In a model kart's disc brake, this lever turns a rod's pull into pressure on a friction pad. It swings on an upright post 4.6 mm across that stands 1.7 mm above its shoulder, under a 6 mm washer. Take the post's axis and shoulder as datum, with the brake on. The rod's swivel sits 13 mm inboard; its 2 mm shank suits a plate 1.5 mm thick. The pad is 8 mm long, 6 high and 1 thick. Its back lies 6.2 mm inboard, and its centre is 9 mm ahead and 6.5 mm below the shoulder. The rod pulls forward, 16 degrees outboard, with up to 15 N, and the lever swings back 3 degrees when released. Fuel and road damp reach it. Yearly need: 3,000.

The slanting pull has an effective arm of 12.5 mm and the pad 9 mm, so the pad presses with up to 15 x 12.5 / 9 = 21 N. The rod works above the pad, so the lever needs a flat arm and a face that hangs down. One 1.5 mm plate of S235 does both: it is laser cut, then a tab 8 mm wide is bent down to 9.5 mm below the shoulder, which backs the whole pad.

The inside bend radius equals the plate's thickness, which mild steel takes without cracking. The pad's force acts 7.25 mm below the plate's middle, so the bend sees 150 N mm on a section of 8 x 1.5 mm: 50 MPa, far under yield.

The pivot hole is 4.8 mm, and the washer still overlaps it. The swivel hole is 2.1 mm. A 5 µm zinc coat slows rust.

CAD program (OpenSCAD, mm):

```openscad
// Brake lever.

$fn = 96;

REAR_D = 64;
REAR_Z = REAR_D / 2;
HORN_Z = 40;
HORN_T = 2.5;
BRAKE_HOLDER_X = -117;
THROTTLE_SERVO = [-121, 124, 9];
LINKAGE_Z = THROTTLE_SERVO[2] + HORN_Z + HORN_T / 2;
SWIVEL_HOLE = 2.1;
PAD = [8, 6, 1];
PAD_R = 11;
PAD_SEAT = 3;
DISC_T = 1.2;
DISC_X = BRAKE_HOLDER_X + PAD_SEAT + PAD[2];
LEVER_Y = 9;
LEVER_ARM = 13;
LEVER_T = 1.5;
LEVER_TAB = DISC_X + DISC_T + PAD[2] - BRAKE_HOLDER_X;
LEVER_DROP = LINKAGE_Z - LEVER_T / 2 - REAR_Z - PAD_R + PAD[1] / 2;

start = LEVER_TAB - LEVER_T;
eps = 0.01;

// The lever's plate, with its tab laid flat as far as x = tab.
module lever_outline(tab) {
    linear_extrude(LEVER_T)
        difference() {
            union() {
                // arm
                hull() {
                    circle(d = 6);
                    translate([LEVER_ARM, 0]) circle(d = 6);
                }
                // boss
                circle(r = 4.5);
                // flat
                polygon([
                    [-4, 0], [-4, -LEVER_Y - 4], [tab, -LEVER_Y - 4],
                    [tab, 4 - LEVER_Y], [3, 4 - LEVER_Y], [3, 0]
                ]);
            }
            // bore
            circle(r = 2.4);
            // swivel
            translate([LEVER_ARM, 0]) circle(d = SWIVEL_HOLE);
        }
}

// Quarter bend about the point [start, -LEVER_T], from angle a to angle b.
function bend(r, a, b, n = 24) = [
    for (i = [0:n])
        let (t = a + (b - a) * i / n)
        [start + r * cos(t), r * sin(t) - LEVER_T]
];

module bent_tab() {
    translate([0, -LEVER_Y, 0])
        rotate([90, 0, 0])
            linear_extrude(8, center = true)
                polygon(concat(
                    [[start - eps, 0], [start - eps, LEVER_T]],
                    bend(2 * LEVER_T, 90, 0),
                    [[LEVER_TAB + LEVER_T, -LEVER_DROP], [LEVER_TAB, -LEVER_DROP]],
                    bend(LEVER_T, 0, 90)
                ));
}

module lever() {
    union() {
        lever_outline(start);
        bent_tab();
    }
}

lever();
```
